- White centre panel over a robotic mower's nose. Under it, at x 165, sits a nut that must be reached to take the shell off.
- Datum: x from the nose, y from the centreline; depths below the given body surface.
- Bed in the shell 2.6 mm deep, from x 34 back to a hinged lid at x 206, where it is about 232 mm wide.
- At (62, 0): a well 10 mm across and 20 deep, with a hole reached from below.
- At (188, ±88): rubber grommets of 5 mm bore, in a panel 12 mm deep; their flanges stand 1.8 mm above it.
- From below, nothing behind x 87 can be reached once the shell is on.
- Sun, rain, a hand's pressure. It must not rattle.
- One per mower, 20,000 a year.

Only the front can be reached from below, so one screw there has to do, and the rear must hold by itself. Two pegs push into the grommets: 5.6 mm across in a 5 mm bore, with tapered ends. The rubber grips them and stops rattle. With the screw out, the panel pulls straight up.

Each peg has a 7.4 mm shoulder that rests on the grommet's flange and sets the height. The screw boss at x 62 reaches down to the floor of its well. Boss and pegs are cored, which lessens the sinking of the visible face over them but doesn't prevent it: at the root the boss's wall is still 2.3 mm thick and the pegs' 2.6, where 60 % of the panel's wall, or 1.4 mm, is the usual limit. Before the mould is cut, a groove 2 mm wide and 0.7 deep in the underside round each root must thin the panel there to 1.7 mm; the first mouldings will show whether marks remain.

The panel is moulded in ASA, which stays white in sunlight. Its wall is 2.4 mm, leaving 0.2 mm over the bed. The rear edge ends at x 205.4, just short of the lid. A narrow slot runs along the centreline from x 108 to 134.

The part in CadQuery (millimetres):

```python
"""Front hood. x runs from the nose to the tail, y from the centreline, z up from the lawn."""

import math
import cadquery as cq

DRAFT, FINE_DRAFT = 1, 0.6
LENGTH = 655
CROWN = (135, 231, 240, 306, 278, 200)  # height of the centre line
RIDGE_Y, RIDGE_FALL = 125, (10, 5, 4, 5)  # the top falls so far to the two ridges
FLANK_Y, FLANK = 235, (122, 168, 176, 205, 205, 165)  # height where the side covers end
HALF_WIDTH = (259, 259, 275, 262)
SIDE_LEAN = (0.10, 0.13, 0.27, 0.22)
SHOULDER = 26
NOSE_X, NOSE_R, NOSE_LEAN, NOSE_CORNER = 3, 540, 0.14, 180
TAIL_R, TAIL_CURL, TAIL_CORNER, TAIL_BLEND = 900, 205, 125, 40
ARCH_X, ARCH_Z, ARCH_FACE_R, ARCH_R, ARCH_EDGE_Y = 482, 104, 104, 132, 220
ARCH_LEAN, ARCH_CURL, ARCH_RISE = 0.045, 650, 0.14
CREASE_Z, CREASE_RISE, SKIRT_TUCK = 68, 0.032, 0.025  # the line below which the skirt tucks in
FAN_X, FAN_REACH, FAN_SECTIONS = 390, 100, 84  # the skin's sections fan out from a line under the lids
COVER_WALL = 2.4
SEAM = 0.6
BONNET = ((34, 0), (36, 45), (43, 75), (63, 93), (120, 106), (206, 116), (280, 121), (380, 124), (464, 123), (520, 118), (548, 109),
          (558, 92), (564, 50), (567, 0))  # the three centre panels together
HOOD_END = 206
HOOD_SLOT = (108, 134)
WELL_DEPTH = 20
HOOD_SCREW, HOOD_PEG, PEG_DEPTH, GROMMET = (62, 0), (188, 88), 12, (5, 8, 12, 1.5, 1.8)  # bore, hole, flange, panel, flange height
BOSS_D = 8
PILOT = 3.4


def fair(values, x):
    """A Bezier curve over the mower's length."""
    n, t = len(values) - 1, x / LENGTH
    return sum(math.comb(n, k) * t**k * (1 - t) ** (n - k) * v for k, v in enumerate(values))


def blend(a, b, r):
    """The larger of two distances, with their corner rounded over r."""
    return max(a, b) + max(r - abs(a - b), 0) ** 3 / (6 * r * r)


def slope(degrees):
    return math.tan(math.radians(degrees))


def whole(half):
    """A closed outline from its half at positive y."""
    return [*half, *[(x, -y) for x, y in half[::-1] if y]]


def boss(x, y, d, z0, z1, draft=FINE_DRAFT):
    """A round of diameter d at z0 that narrows toward z1 by its draft."""
    height = abs(z1 - z0)
    return cq.Solid.makeCone(d / 2, d / 2 - height * slope(draft), height, cq.Vector(x, y, z0), cq.Vector(0, 0, z1 - z0))


def crease_z(x):
    return CREASE_Z + CREASE_RISE * x


def outside(x, y, z):
    """How far a point lies outside the skin: top, sides, nose, wheel arches and tail, blended into each other."""
    y, up, crown = abs(y), z - crease_z(x), fair(CROWN, x)
    dome = z - crown + fair(RIDGE_FALL, x) * (y / RIDGE_Y) ** 2
    flank = blend(y - RIDGE_Y + 15, 0, 30) / (FLANK_Y - RIDGE_Y + 15)
    fall = blend(crown - fair(FLANK, x) - fair(RIDGE_FALL, x) * (FLANK_Y / RIDGE_Y) ** 2, 0, 20)
    top = (dome + fall * flank**2) / math.hypot(1, fall * flank / 64, 0.3)
    side = y - fair(HALF_WIDTH, x)
    nose = NOSE_X + y * y / (2 * NOSE_R) + NOSE_LEAN * up - x
    body = blend(blend(side + 1.5 + fair(SIDE_LEAN, x) * up, nose, NOSE_CORNER), top, SHOULDER)
    radius = math.hypot(x - ARCH_X, max(z - ARCH_Z, 0))
    band = side + ARCH_LEAN * up + up * up / (2 * ARCH_CURL) + blend(radius - ARCH_FACE_R, 0, 12)
    arch = blend(blend(band, radius - ARCH_R - ARCH_RISE * (ARCH_EDGE_Y - y), 10), dome + 6 * blend(1 - 2 * flank, 0, 1), 10)
    joined = -blend(-body, -arch, 6 + 0.8 * blend(FLANK_Y + 10 - y, 0, 20) * min(1, y / FLANK_Y) ** 3)
    tail = (x - LENGTH + y * y / (2 * TAIL_R) + 0.03 * up + up * up / (2 * TAIL_CURL)) / math.hypot(1, up / TAIL_CURL)
    return blend(joined, tail, TAIL_BLEND + (TAIL_CORNER - TAIL_BLEND) / (1 + (up / 90) ** 4))


def on_skin(start, way, reach=420):
    """Where a line from inside leaves the skin, and the skin's normal there."""
    near, far = 0, reach
    for _ in range(18):
        mid = (near + far) / 2
        near, far = (mid, far) if outside(*(s + mid * w for s, w in zip(start, way))) < 0 else (near, mid)
    x, y, z = (s + near * w for s, w in zip(start, way))
    e = 0.5
    return cq.Vector(x, y, z), cq.Vector(outside(x + e, y, z) - outside(x - e, y, z), outside(x, y + e, z) - outside(x, y - e, z),
                                         outside(x, y, z + e) - outside(x, y, z - e)).normalized()


def skin_z(x, y):
    return round(on_skin((x, y, crease_z(x)), (0, 0, 1))[0].z)


def fan(count=34):
    """Upright sections from the crease up over the shoulder, their points closest where the skin turns most."""
    sections = []
    for k in range(FAN_SECTIONS + 1):
        turn = math.pi * (k / FAN_SECTIONS + 0.07 * math.sin(2 * math.pi * k / FAN_SECTIONS))
        dx, dy = -math.cos(turn), round(math.sin(turn), 12)
        x = FAN_X + (FAN_REACH + 35) * dx
        start, low = (x, 35 * dy, crease_z(x)), math.atan(CREASE_RISE * dx)

        def point(share):
            rise = low + (math.pi / 2 - low) * share
            return on_skin(start, (dx * math.cos(rise), dy * math.cos(rise), math.sin(rise)))

        fine = [point(i / 70) for i in range(71)]
        run = [0]
        for (p, n), (q, m) in zip(fine, fine[1:]):
            run.append(run[-1] + (q - p).Length + 45 * (m - n).Length)
        section = []
        for s in (run[-1] * i / count for i in range(count + 1)):
            i = min(sum(r <= s for r in run), 70) - 1
            section.append(point((i + (s - run[i]) / (run[i + 1] - run[i])) / 70))
        sections.append(section)
    return sections


def skin(sections, depth=0):
    """The half at positive y of all that lies deeper than depth under the skin, but for the middle under the lids."""
    wires = []
    for section in sections:
        points = [p - n * depth for p, n in section[: len(section) - (depth == 0)]]
        outward = cq.Vector(section[0][1].x, section[0][1].y, 0).normalized()
        floor = 44 - 2 * depth
        hem = points[0] + (outward * (slope(FINE_DRAFT) if depth else -SKIRT_TUCK) - cq.Vector(0, 0, 1)) * (points[0].z - floor)
        core = cq.Vector(points[-1].x, points[-1].y, floor) - outward * (2 * depth)
        wires.append(cq.Wire.assembleEdges([
            cq.Edge.makeSpline(points, parameters=[float(i) for i in range(len(points))]),
            cq.Edge.makeLine(points[-1], core),
            cq.Edge.makeLine(core, hem),
            cq.Edge.makeLine(hem, points[0]),
        ]))
    return cq.Solid.makeLoft(wires)


def panel(points):
    """A smooth clockwise plan outline as an upright body that widens toward the top."""
    line = cq.Edge.makeSpline([cq.Vector(x, y, 0) for x, y in points], periodic=True)
    spots = [(line.positionAt(t), line.tangentAt(t)) for t in ((k + 2) % 128 / 128 for k in range(129))]
    rims = []
    for z in (112, 280):
        rim = [p + cq.Vector(-t.y, t.x, 0) * ((z - 210) * slope(DRAFT)) + cq.Vector(0, 0, z) for p, t in spots]
        rims.append(cq.Wire.assembleEdges(
            [cq.Edge.makeSpline(rim[k : k + 5], tangents=[spots[k][1], spots[k + 4][1]]) for k in range(0, 128, 4)]
        ))
    return cq.Solid.makeLoft(rims, True)


def centre_stock(x0, x1, underside):
    """A length of the centre panels' plan, above their underside."""
    length = cq.Workplane(origin=(x0, -150, 100)).box(x1 - x0, 300, 200, centered=False)
    return cq.Workplane(obj=panel(whole(BONNET))).intersect(length).cut(underside)


def hood_stock(underside):
    slot = (
        cq.Workplane(origin=(sum(HOOD_SLOT) / 2, 0, 180))
        .sketch()
        .rect(HOOD_SLOT[1] - HOOD_SLOT[0], 3)
        .vertices()
        .fillet(1)
        .finalize()
        .extrude(35, taper=DRAFT)
    )
    top = skin_z(*HOOD_SCREW)
    floor = top - WELL_DEPTH
    peg_z = skin_z(*HOOD_PEG) - PEG_DEPTH + GROMMET[4]
    return (
        centre_stock(0, HOOD_END - SEAM, underside)
        .cut(slot)
        # a boss that hangs from the hood into one of the shell's wells, cored for a thread-forming screw
        .union(boss(*HOOD_SCREW, BOSS_D - 0.6, floor, top + 10, -FINE_DRAFT))
        .cut(boss(*HOOD_SCREW, PILOT + 0.1, floor, top - 3.5))
        # a peg that a rubber grommet grips
        .union(boss(*HOOD_PEG, BOSS_D - 0.6, peg_z, peg_z + 20, -FINE_DRAFT))
        .union(boss(*HOOD_PEG, GROMMET[0] + 0.6, peg_z, peg_z - 5.5))
        .union(boss(*HOOD_PEG, GROMMET[0] + 0.6 - 11 * slope(FINE_DRAFT), peg_z - 5.5, peg_z - 7, 20))
        .cut(boss(*HOOD_PEG, 2.6, peg_z - 7, peg_z + 7))
    )


sections = fan()
hood = (
    cq.Workplane(obj=skin(sections))
    .intersect(hood_stock(skin(sections, COVER_WALL)))
    .mirror("XZ", union=True)
)

result = hood
```
